Between the spring pack and the blades of an air scissors, something must pass on 90 N without passing on rotation. This sleeve stands on a PTFE-faced thrust washer, 16 mm outside and 8.2 mm inside, whose outer face is the datum; the blade beneath rocks 17.5° at every cut. The pivot bolt offers a hexagon 7 mm across flats, from 0.5 mm below the datum to 2.4 mm above. A disc spring presses on the sleeve's far end with its 12.5 mm outer edge, which should lie 2.5 to 3 mm from the datum. The fixed collar around it has a 13.5 mm bore that it must not touch. Production is 2,000 a year.

The spring's outer edge is a narrow line that would dig into soft steel, so the sleeve is O1, turned, hardened and ground on both faces. Parallel faces also keep the pressure on the blades even.

A hexagon hole, 7.1 mm across flats, slides on the bolt's 7 mm hexagon. Drag from the rocking blade is taken there, not by the springs or the nut.

The outside diameter has little freedom. At 13 mm, with 0.2 mm chamfers, it still has a flat 12.6 mm across under the 12.5 mm spring. It also floats 0.25 mm clear of the collar all round, so no spring force is lost in rubbing.

The length is 2.6 mm, which puts the spring just beyond the end of the bolt's hexagon. Cones at both ends lead the hexagon on, so it can be fitted either way up.

CAD program (FreeCAD, mm):

```python
"""Pivot sleeve. It slides on the bolt's hexagon, and passes the springs' force to the front thrust washer."""

import math

import FreeCAD as App
import Part
from FreeCAD import Vector

LEAD = 0.3  # the lead-in cones run on so far inside the hexagon's flats, to cut cleanly
KEY_AF = 7
KEY_PLAY = 0.1
SLEEVE_D, SLEEVE_L, SLEEVE_EDGE, SLEEVE_LEAD = 13, 2.6, 0.2, 0.6  # floats clear of the front collar

flats = KEY_AF + KEY_PLAY
sleeve = Part.makeCylinder(SLEEVE_D / 2, SLEEVE_L)
sleeve = sleeve.makeChamfer(SLEEVE_EDGE, [e for e in sleeve.Edges if isinstance(e.Curve, Part.Circle)])

depth = SLEEVE_LEAD + LEAD
inner, outer = flats / 2 - LEAD, flats / 2 + SLEEVE_LEAD
sleeve = sleeve.cut(Part.makeCone(inner, outer, depth, Vector(0, 0, SLEEVE_L - depth)))
sleeve = sleeve.cut(Part.makeCone(outer, inner, depth))

corner = flats / 2 / math.cos(math.pi / 6)
points = [Vector(corner * math.cos(i * math.pi / 3), corner * math.sin(i * math.pi / 3), 0) for i in range(6)]
hexagon = Part.Face(Part.makePolygon(points + points[:1]))
sleeve = sleeve.cut(hexagon.extrude(Vector(0, 0, SLEEVE_L)))

result = sleeve
Part.show(result)
```
